This link carries a robot's forearm from the shoulder reducer to the elbow reducer, on parallel axes 255 mm apart. Datums are the shoulder axis and the plane of both output faces. The outputs are Ø58 with eight M8 on Ø42, and Ø46 with eight M6 on Ø32; the reducers' bodies, Ø86 and Ø72, end 3 mm behind that plane. Rubber V-rings for Ø92 and Ø76.5 seats need 8 mm of length and run on fixed faces 10 and 8 mm behind it. A steel stop key, 32 × 9 mm and 10 mm deep, sits 61.5 mm towards the elbow and takes 6.7 kN. Elbow stop bolts, M6, sit 213 mm along and 48 mm forward, and 192 mm along and 14 mm back. Caps fix with eight M4 on Ø106 and three on Ø90. Each output takes a dowel: Ø4, 25 mm from the shoulder axis and away from the elbow, and Ø3, 20 mm from the elbow axis and towards the shoulder. Two M4 screws, 14 mm apart, hold the key from outside. Each reducer is greased through an M6 inlet on its axis. Ø3 gauge pins, which set the joints to zero, pass through the link 37 mm along and 48 mm forward, and 210 mm along and 26 mm forward. A spare M6 stop bolt is kept 76 mm along and 16 mm forward. Peak torques are 176 and 92 N m. Yearly need: 300, for clean rooms.

A flat plate with a round boss at each end suits these interfaces. Sand cast in A356, it needs only a simple pattern, and the seats are milled afterwards.

The plate is 15 mm thick and about 80 mm wide at mid-length, so the peak torque bends it with 6 × 176,000 / (15 × 80²) = 11 MPa. The thickness serves the key more than the bending: its 10 mm pocket leaves a 5 mm floor, and the stop presses on the casting with 6,700 / (9 × 10) = 74 MPa.

The bosses reach back round the reducers' bodies with 0.5 mm of room, and their outsides are the V-ring seats. Grooves cut 2 and 4 mm into the plate give the rings their 8 mm.

Over the outputs 11 mm of metal remains, or 9 mm under the sunk M8 heads. At 15 kN each and a friction of 0.15, the M8 screws hold 8 × 15,000 × 0.15 × 0.021 = 378 N m.

CAD program (CadQuery, mm):

```python
"""Drive link. x runs along the shoulder axis, with the output faces at x = 102 and the reducers on the side of lower x; z points to the elbow and -y forward."""

import math
import cadquery as cq

UPPER_ARM = 255
PITCH = {4: 0.7, 6: 1}
CLEAR = {4: 4.5, 6: 6.6, 8: 9}
LEAD_IN = 0.5
DOWEL_GRIP = 0.01
DOWEL_LENGTH, DOWEL_PLAY, MASTER_PIN = {3: 8, 4: 10}, 0.02, 3  # a gauge pin through two reamed holes sets each axis to zero
GREASE_M = 6


class Gear:
    def __init__(self, body_d, out_d, out_pcd, out_n, out_m, dowel):
        self.body_d = body_d
        self.out_d = out_d
        self.out_pcd = out_pcd
        self.out_n = out_n
        self.out_m = out_m
        self.dowel = dowel  # dowel: diameter, radius, degrees


GEAR_25 = Gear(86, 58, 42, 8, 8, (4, 25, 0))
GEAR_20 = Gear(72, 46, 32, 8, 6, (3, 20, 0))
RECESS = 2
DRIVE_R, DRIVE_REAR, DRIVE_INNER, DRIVE_OUTER = (62, 56), 21, 98, 113
DRIVE_BOSS, OUTPUT_FACE = ((92, 93), (76.5, 95)), 102  # diameter and end of each V-ring's seat; the reducers' output faces
CAP_D = (114, 98)
CAP_SCREW_IN = 4
CAP_SCREWS = ((8, 0), (3, 55))
LINK_BOLT = (-16, 76)
ELBOW_STOPS = [(-48, 213), (14, 192)]
OUTPUT_SINK, LINK_MASTERS = (14, 2), [(61, -127.5), (52, -30)]  # the mastering holes' radius and degrees from below, with the arm upright and straight
DOG_R = 61.5
DOG_FOOT = (32, 9, 10)
DOG_PITCH = 14
DOG_SPOT = 0.5
V_RING_FITTED = 8
V_RING_GROOVE = 7.5
SHOULDER_RINGS, ELBOW_RINGS = (130, 130, 79, 92), (108, 110, 87, 94)  # the last figure of each is the x of the fixed face that its V-ring runs on
LINK_ENDS = (0, UPPER_ARM)
DRIVE_GEARS = (GEAR_25, GEAR_20)
V_RING_FLOORS = [rings[3] + V_RING_FITTED for rings in (SHOULDER_RINGS, ELBOW_RINGS)]


def side_plane(x, z=0):
    return cq.Workplane("YZ", origin=(x, 0, z))


def spoke(z, r, angle):
    """The y and z of a spot around an axis at height z, in degrees from below."""
    a = math.radians(angle)
    return r * math.sin(a), z - r * math.cos(a)


def circle_of(z, r, n, phase=0):
    return [spoke(z, r, phase + 360 * k / n) for k in range(n)]


def holes(x, spots, d, depth):
    """Cutters from the face at x; a positive depth runs toward +x."""
    return side_plane(x).pushPoints(spots).circle(d / 2).extrude(depth)


def tapped(x, spots, m, depth):
    """Blind threads, drilled three pitches deeper."""
    drilled = depth + math.copysign(3 * PITCH[m], depth)
    return holes(x, spots, m, depth).union(holes(x, spots, m - PITCH[m], drilled))


def dowel_depth(d):
    return DOWEL_LENGTH[d] / 2 + 0.5


def seat(z, start, gear):
    """A stepped bore with a lead-in to the output's register."""
    body_r, out_r, step = (gear.body_d + 1) / 2, gear.out_d / 2, OUTPUT_FACE - RECESS
    return (
        cq.Workplane("XY", origin=(0, 0, z))
        .polyline([
            (start, 0),
            (start, body_r),
            (step, body_r),
            (step, out_r + LEAD_IN),
            (step + LEAD_IN, out_r),
            (OUTPUT_FACE, out_r),
            (OUTPUT_FACE, 0),
        ])
        .close()
        .revolve(360, (0, 0), (1, 0))
    )


def link_outline(radii, rear, x, corner=20):
    """Two round ends, a straight front edge, and a rear edge that is set back."""
    low, high = radii
    tilt = (low - high) / UPPER_ARM
    across = math.sqrt(1 - tilt * tilt)
    # the rear corners' centres, seen from the centre of each round end
    corner_y = rear + corner
    low_z = math.sqrt((low + corner) ** 2 - corner_y**2)
    high_z = math.sqrt((high + corner) ** 2 - corner_y**2)
    low_part, high_part = low / (low + corner), high / (high + corner)
    return (
        side_plane(x)
        .moveTo(-low * across, low * tilt)
        .threePointArc((0, -low), (corner_y * low_part, low_z * low_part))
        .tangentArcPoint((rear, low_z), relative=False)
        .lineTo(rear, UPPER_ARM - high_z)
        .tangentArcPoint((corner_y * high_part, UPPER_ARM - high_z * high_part), relative=False)
        .threePointArc((0, UPPER_ARM + high), (-high * across, UPPER_ARM + high * tilt))
        .close()
    )


link = (
    link_outline(DRIVE_R, DRIVE_REAR, DRIVE_INNER)
    .extrude(DRIVE_OUTER - DRIVE_INNER, taper=2)
    .faces(">X")
    .edges()
    .fillet(3)
)
for z, (d, x) in zip(LINK_ENDS, DRIVE_BOSS):
    link = link.union(side_plane(x, z).circle(d / 2).extrude(DRIVE_INNER - x))

for z, (_, x), cap_d, (n, phase), gear in zip(LINK_ENDS, DRIVE_BOSS, CAP_D, CAP_SCREWS, DRIVE_GEARS):
    output_holes = circle_of(z, gear.out_pcd / 2, gear.out_n, 180 / gear.out_n)
    cap_spots = circle_of(z, cap_d / 2 - CAP_SCREW_IN, n, phase)
    link = (
        link.cut(seat(z, x, gear))
        .cut(holes(DRIVE_OUTER, output_holes, CLEAR[gear.out_m], OUTPUT_FACE - DRIVE_OUTER))
        .cut(tapped(DRIVE_OUTER, cap_spots, 4, -6.2))
    )

sink_d, sink_depth = OUTPUT_SINK
sink_spots = circle_of(0, GEAR_25.out_pcd / 2, GEAR_25.out_n, 180 / GEAR_25.out_n)
link = link.cut(holes(DRIVE_OUTER, sink_spots, sink_d, -sink_depth))

for z, (d, _), floor in zip(LINK_ENDS, DRIVE_BOSS, V_RING_FLOORS):
    groove = side_plane(DRIVE_INNER, z).circle(d / 2 + V_RING_GROOVE).circle(d / 2).extrude(floor - DRIVE_INNER)
    link = link.cut(groove)

link = link.cut(tapped(DRIVE_INNER, [LINK_BOLT, *ELBOW_STOPS], 6, 9.5))
link = link.cut(holes(DRIVE_OUTER, [(0, z) for z in LINK_ENDS], GREASE_M, OUTPUT_FACE - DRIVE_OUTER))  # the grease inlets, threaded M6 for their plugs

dog_screws = [(-DOG_PITCH / 2, DOG_R), (DOG_PITCH / 2, DOG_R)]
link = (
    link.cut(side_plane(DRIVE_INNER, DOG_R).slot2D(DOG_FOOT[0], DOG_FOOT[1]).extrude(DOG_FOOT[2]))
    .cut(holes(DRIVE_OUTER, dog_screws, CLEAR[4], DRIVE_INNER + DOG_FOOT[2] - DRIVE_OUTER))
    .cut(holes(DRIVE_OUTER, dog_screws, 2 * 4, -DOG_SPOT))
)

for z, gear, master in zip(LINK_ENDS, DRIVE_GEARS, LINK_MASTERS):
    dowel_d, *dowel_place = gear.dowel
    link = (
        link.cut(holes(OUTPUT_FACE, [spoke(z, *dowel_place)], dowel_d - DOWEL_GRIP, dowel_depth(dowel_d)))
        .cut(holes(DRIVE_OUTER, [spoke(z, *master)], MASTER_PIN + DOWEL_PLAY, DRIVE_INNER - DRIVE_OUTER))
    )

result = link
```
